Needed: 8,000 spacers a year, eight for each disinfection robot. Each stands on a steel plate 3 or 4 mm thick and carries a plastic flange 110 mm above it. M4 screws, 12 mm long, come up through 4.5 mm holes in the plate. From above, through 5 mm holes in the 3 mm flange, comes either the same screw or a stud that reaches 8 mm in. The worst-placed one takes 210 N downward, when somebody hits the stop button over a full tank, and about 60 N upward when the mast is knocked. Disinfectant mist may reach it.

A spacer with a thread at each end can be cut from bar with hardly any machining. It is hexagon bar of 6061-T6, 10 mm across flats, sawn, faced to 110 mm, tapped M4 at both ends and anodised against the mist. The flats let a spanner hold it while the screws are driven.

The size comes from the plastic flange above. Round its 5 mm hole the pillar's end presses on 87 − 20 = 67 mm², so 210 N gives 3.1 MPa. Bar of 8 mm would leave 36 mm² and 5.9 MPa, nearly twice as much on a plastic that creeps.

The threads are 12 mm deep in holes of 15 mm. The longest screw end reaches 9 mm in, so none bottoms before it clamps. Both ends are the same, and one part serves all eight places.

The model, in OpenSCAD:

```openscad
// Short pillar.

$fn = 96;

PILLAR_L = 110;
PILLAR_FLATS = 10;
PILLAR_THREAD = 12;
PILLAR_DRILL = 15;
length = PILLAR_L;
eps = 0.01;

module end_hole() {
    translate([0, 0, -eps]) {
        cylinder(h = PILLAR_THREAD + eps, d = 4);
        cylinder(h = PILLAR_DRILL + eps, d = 3.3);
    }
}

module bar() {
    difference() {
        cylinder(h = length, r = PILLAR_FLATS / 2 / cos(30), $fn = 6);
        end_hole();
        translate([0, 0, length]) mirror([0, 0, 1]) end_hole();
    }
}

bar();
```
